This flange carries a robot joint's output from its gear to the next link. Heights run from the link's face.

Link side: a spigot of 136.9 mm, 2.5 mm high; a clamp gripping a 156 mm rim, 4 mm thick, with a 20° flank to a 144 mm neck, up to 10 mm; two 8 × 20 mm dowels at radius 61, ±112.5°, standing out 5 mm.

Gear side, at 26 mm: a steel ring of 135 mm, taking sixteen M6 on a 122 mm circle, the first at 11.25°. A 58 × 7 mm ball bearing ends flush there, with a 1 mm spring under it. An oil seal runs on 140 mm diameter between 12 and 24 mm.

In the centre, a cable tube with a 25 mm nose must be kept from turning by flats 25.2 mm apart, from 15.5 to 18.5 mm. On the link side, two M3 studs, 6 mm long, stand at radius 21.5, ±90°.

Peak torque 800 Nm, coolant outside. 3,000 yearly.

Nearly every surface is round and must run true to the others, so I turn the flange from a slug.

The sixteen M6 at 10 kN each hold 160 kN × 0.15 × 0.061 m = 1,460 Nm by friction, well over the 800 Nm peak. Under each head the pressure is 10,000 / 44 = 227 MPa. That leaves 6061 little reserve, so I use 7075-T6. Hard anodising gives the seal a surface that resists wear.

The screw heads sink 0.5 mm below the socket's floor, clear of the spigot. The dowels sit midway between screws on the same circle.

A 2 mm lip centres the gear's ring, and the bore beside it holds the ball bearing with its spring room. Below that, a slot 25.26 mm wide takes the tube's flats, so the tube can't turn while its nut is tightened. A chamfer at the socket's mouth leaves room for an O-ring.

CAD program (CadQuery, mm):

```python
"""Large output flange."""

import math
import cadquery as cq

BEARING_PLAY = 0.015
SLIP = 0.02
LEAD_IN = 0.5
KEY_PLAY = 0.03  # on each flat

clamp_w = 20
rim_r = 78  # V flange
rim_t = 4
neck_r = 72
pilot_r = 68.5
dowel = 8
dowel_l = 20  # stands out by its diameter
flange_t = 26  # output flange
ring_r = 67.5  # circular spline
ring_bolt_r = 61
lip_r = 70  # under the output seal
gear_screw = 6
bearing_r = 29
nose_r = 12.5  # the tube's threaded end
key_l = 14  # straight sides of the flange's slot for the tube's two flats

V_ANGLE = 20
PILOT_H = 2.5
FLANGE_SCREWS = 16
CRUSH_CHAMFER = 1.4  # an O-ring in a triangular groove
DOWEL_ANGLE = 112.5  # to each side, so a pair of dowels fits one way only
BEARING_W = 7
SPRING_ROOM = 1
KEY_H = 2.5  # the tube's flats lie this deep in the flange
STUD = 6  # of a standoff
FLANGE_POST_R = 21.5

root_t = rim_t + (rim_r - neck_r) * math.tan(math.radians(V_ANGLE))
neck_z = clamp_w / 2 + 0.5
spring_z = flange_t - BEARING_W - SPRING_ROOM
key_r = nose_r + 0.1
clearance = 6.6
head_room = 10 + 1
flange_seat_z = PILOT_H + gear_screw + 1
mouth = PILOT_H + 0.5
top = flange_t + 2
ring_seat_r = ring_r + SLIP
bearing_seat_r = bearing_r + BEARING_PLAY

output_flange_outline = [
    (nose_r, mouth + LEAD_IN),
    (nose_r + LEAD_IN, mouth),
    (pilot_r, mouth),
    (pilot_r, CRUSH_CHAMFER),
    (pilot_r + CRUSH_CHAMFER, 0),
    (rim_r - 0.3, 0),
    (rim_r, 0.3),
    (rim_r, rim_t),
    (neck_r, root_t),
    (neck_r, neck_z),
    (lip_r, neck_z + 1),
    (lip_r, top - 0.8),
    (lip_r - 0.8, top),
    (ring_seat_r + LEAD_IN, top),
    (ring_seat_r, top - LEAD_IN),
    (ring_seat_r, flange_t),
    (bearing_seat_r + LEAD_IN, flange_t),
    (bearing_seat_r, flange_t - LEAD_IN),
    (bearing_seat_r, spring_z),
    (nose_r, spring_z),
]
flange = cq.Workplane("XZ").polyline(output_flange_outline).close().revolve(360, (0, 0), (0, 1))

underside = cq.Workplane(cq.Plane(origin=(0, 0, mouth), xDir=(1, 0, 0), normal=(0, 0, -1)))
flange = (
    flange.copyWorkplane(underside)
    # screw holes
    .polarArray(ring_bolt_r, 180 / FLANGE_SCREWS, 360, FLANGE_SCREWS)
    .cboreHole(clearance, head_room, flange_seat_z - mouth)
    # dowel holes
    .copyWorkplane(underside)
    .polarArray(ring_bolt_r, DOWEL_ANGLE, 360 - 2 * DOWEL_ANGLE, 2)
    .cskHole(dowel, dowel + 2 * LEAD_IN, 90, depth=dowel_l - dowel)
    # standoff threads, M3 with the core drilled deeper
    .copyWorkplane(underside)
    .pushPoints([(0, FLANGE_POST_R), (0, -FLANGE_POST_R)])
    .cboreHole(2.5, 3, STUD + 1, depth=STUD + 1 + 3 * 0.5)
)

# slot for the tube's flats
slot_w = 2 * (key_r + KEY_PLAY)
lead_in = (
    cq.Workplane("XY", origin=(0, 0, spring_z - LEAD_IN))
    .slot2D(key_l + slot_w + 2 * LEAD_IN, slot_w + 2 * LEAD_IN)
    .extrude(2 * LEAD_IN)
    .faces("<Z")
    .edges()
    .chamfer(LEAD_IN)
)
slot = (
    cq.Workplane("XY", origin=(0, 0, spring_z - KEY_H))
    .slot2D(key_l + slot_w, slot_w)
    .extrude(KEY_H - LEAD_IN)
    .union(lead_in)
)

result = flange.cut(slot)
```
